- Lid of the tub that forms a toy robot's torso. It also keeps the speaker in its seat.
- Datum: the speaker's axis, at the tub's rim; x forward, z up.
- Tub: 51.4 mm wide outside and 47.8 inside. Its opening runs from x −72.4 to 25.4.
- Four 5.2 mm posts in the tub end level with the rim: x −66 at y 9 and −18, and x 14 at y ±18. They take 2.3 mm tapping screws with heads 1.9 mm high.
- Speaker: 27 mm across and 5 g. Its magnet is 12.4 mm wide and its back lies 12.7 mm below the rim. Solder tabs stand 9.5 mm behind its axis.
- Room above the rim: 6 mm.
- It must come off for service. Indoor use; 60,000 a year.

The lid does two jobs, so the speaker needs no clamp of its own. It is a flat ABS plate of 1.6 mm, 101 mm long, with rounded edges because a child can touch it once the robot stands.

A post reaches down 11.5 mm over the middle of the magnet, and ends 1.2 mm short of it. At 9 mm across it clears the solder tabs. It is cored from above by a 6 mm hole, which leaves a 1.5 mm end and avoids a sink mark on the face. A soft foam pad, 8 mm across and 2 mm thick, is stuck to the post's end and fills the gap. A post that reached the magnet itself would only just touch it and have no squeeze, so a scatter of 0.2 mm in the mouldings or the speaker would leave the speaker loose to buzz, or bow the lid. The pad is squeezed by 0.8 mm and takes up that scatter.

Two low ribs fit just inside the tub's long walls. They centre the lid and stiffen its edges. They are 1 mm thick, 63% of the plate's 1.6 mm and close to the usual limit of about 60%; at 1.4 mm, 88% of the plate, they would be likely to show as sink lines on the face. Screws through four 2.6 mm holes pull it onto the posts, and taking them out opens the torso. The mould parts at the plate's lower edge and needs no slides.

The part in build123d (millimetres):

```python
"""Torso back. The brief's datum lies at x 208, y 0, z 35 here; the axes point the same way."""

import math
from build123d import *

WALL = 1.8  # the tub's floor
THIN = 1.6  # the lid's plate
DRAFT = 0.6  # degrees
CLEAR = 2.6
TORSO_HALF = 25.7
TORSO_TOP = 35
BELLY = 15
SPEAKER = (208, 0)
FOAM = 1.2  # the pad between post and magnet, squeezed from 2
TORSO_SCREWS = [(142, 9), (142, -18), (222, 18), (222, -18)]
PLANES = {"x": (Plane.YZ, 1), "y": (Plane.XZ, -1), "z": (Plane.XY, 1)}  # sketches lie in (y, z), (x, z) and (x, y)


def outline(corners, inset=0.0):
    """A sketch from its corners, (u, v) or (u, v, radius); inset moves all its edges inward."""
    points = [Vector(c[0], c[1]) for c in corners]
    if sum(a.cross(b).Z for a, b in zip(points, points[1:] + points[:1])) < 0:
        return outline(corners[::-1], inset)
    runs = []
    for k, p in enumerate(points):
        come, go = (p - points[k - 1]).normalized(), (points[(k + 1) % len(points)] - p).normalized()
        turn = math.atan2(come.cross(go).Z, come.dot(go))
        inward = Vector(-(come + go).Y, (come + go).X).normalized()
        p, sense = p + inward * (inset / math.cos(turn / 2)), math.copysign(1, turn)
        radius = corners[k][2] - sense * inset if len(corners[k]) > 2 and corners[k][2] else 0
        reach = radius * abs(math.tan(turn / 2))
        runs.append([p - come * reach, p + inward * (sense * radius * (1 / math.cos(turn / 2) - 1)), p + go * reach] if radius > 0.25 else [p])
    edges = []
    for run, after in zip(runs, runs[1:] + runs[:1]):
        edges += [Edge.make_three_point_arc(*run)] if len(run) > 1 else []
        edges += [Edge.make_line(run[-1], after[0])] if (run[-1] - after[0]).length > 1e-6 else []
    return Face(Wire(edges))


def rect(u0, u1, v0, v1, radius=0):
    return outline([(u0, v0, radius), (u1, v0, radius), (u1, v1, radius), (u0, v1, radius)])


def disc(at, d):
    return Face(Wire.make_circle(d / 2, Plane((*at, 0))))


def prism(axis, sketch, start, end, taper=DRAFT, edge=0.0, bevel=0.0):
    """A sketch extruded along an axis; it narrows toward its end by the draft, and that end is rounded or chamfered."""
    plane, sense = PLANES[axis]
    way = plane.z_dir * (sense * math.copysign(1, end - start))
    face = plane.offset(sense * start) * sketch
    solid = Solid.extrude(face, way * abs(end - start))
    if taper:
        walls = [f for f in solid.faces() if abs(f.normal_at().dot(way)) < 0.5]
        solid = solid.draft(walls, Plane(face.center(), z_dir=way), taper)
    if edge or bevel:
        rim = solid.faces().sort_by(Axis((0, 0, 0), way))[-1].edges()
        solid = solid.fillet(edge, rim) if edge else solid.chamfer(bevel, None, rim)
    return solid


def rod(axis, at, d, start, end, taper=DRAFT, edge=0.0, bevel=0.0):
    """A boss, or the pin that cores a hole."""
    return prism(axis, disc(at, d), start, end, taper, edge, bevel)


def block(axis, xs, ys, zs, radius=0, taper=DRAFT, edge=0.0):
    """A box that is drafted along the axis, from the first to the second of its two sizes there."""
    (start, end), u, v = {"x": (xs, ys, zs), "y": (ys, xs, zs), "z": (zs, xs, ys)}[axis]
    return prism(axis, rect(*sorted(u), *sorted(v), radius), start, end, taper, edge)


def flip(*solids):
    """Features and their mirror images in the plane y = 0."""
    return [*solids, *(s.mirror(Plane.XZ) for s in solids)]


def pad(*solids):
    add(list(solids))


def pocket(*solids):
    add(list(solids), mode=Mode.SUBTRACT)


def hole(axis, at, start, end, d=CLEAR):
    return rod(axis, at, d, start, end, 0)


top = TORSO_TOP
with BuildPart() as part:
    pad(block("z", (134, 235), (-TORSO_HALF, TORSO_HALF), (top, top + THIN), 1.5, edge=0.8), rod("z", SPEAKER, 9, top + 0.2, BELLY + WALL + 5.5 + FOAM),  # the post presses on the speaker's magnet through the foam pad
        *flip(block("z", (150, 215), (22.7, 23.7), (top + 0.2, top - 2))))
    pocket(rod("z", SPEAKER, 6, top + THIN, BELLY + WALL + 7 + FOAM), *(hole("z", at, top - 1, top + 3) for at in TORSO_SCREWS))

result = part.part
```
